Two 17.5 kg batteries lie end to end on the floor of a rover's hull. This piece keeps them from sliding sideways. Datum: its middle on the floor, X along the pair, in mm.

- Each battery is 229 long, 210 wide and 138 high, with 4 between them.
- Terminals stick out of one long side, 100 above the battery's base.
- At X ±239 an M8 screw comes up through the floor into a 16 mm post, which stands on this piece and stops the batteries lengthwise.
- A lip of the hull at X −255 may touch it.
- Shocks reach three times the batteries' weight, in any direction.
- Eight a year.

Posts already hold the batteries lengthwise, so the tray needs only a floor and two long sides. It is one piece of 2 mm 5052 sheet, laser cut and folded twice, with open ends and no welds.

The sides stand 215 mm apart inside. The 2 mm bend radii take 4 mm of that at the floor, so the 210 mm cases still sit flat.

They are 25 mm high, far below terminals at 100 mm. A sideways shock of 35 × 9.81 × 3 = 1.03 kN at a side's top edge gives 1,030 × 25 / 340 mm³ = 76 MPa at the fold, which 5052-H32 bears.

The tray is 510 mm long, so that its floor runs 16 mm past each post's centre and its rear end meets the hull's lip. The posts stand on the floor over 9 mm holes, and their screws clamp the tray without fasteners of its own.

The model, in FreeCAD:

```python
"""Battery tray. Two batteries lie between its lips"""

import FreeCAD as App
import Part
from FreeCAD import Vector

BATTERY = (229, 210, 138)
TRAY_L = 510
TRAY_W = BATTERY[1] + 5
TRAY_T = 2
TRAY_LIP = 25
POST_D = 16
PAD_GAP = 4
POST_PITCH = 2 * BATTERY[0] + PAD_GAP + POST_D
CLEAR = {3: 3.4, 4: 4.5, 5: 5.5, 6: 6.6, 8: 9, 10: 11, 12: 12.5, 16: 16.5}


def trough(length, width, z, r):
    """A block standing on z, with its two long bottom edges rounded."""
    block = Part.makeBox(length, width, TRAY_LIP, Vector(-length / 2, -width / 2, z))
    edges = [e for e in block.Edges
             if abs(e.CenterOfMass.z - z) < 1e-6 and abs(e.CenterOfMass.x) < 1e-6]
    return block.makeFillet(r, edges)


half = TRAY_W / 2 + TRAY_T
outside = trough(TRAY_L, 2 * half, 0, 2 * TRAY_T)
inside = trough(TRAY_L + 2, TRAY_W, TRAY_T, TRAY_T)
part = outside.cut(inside)

for x in (-POST_PITCH / 2, POST_PITCH / 2):
    part = part.cut(Part.makeCylinder(CLEAR[8] / 2, TRAY_T, Vector(x, 0, 0)))

result = part
Part.show(result)
```
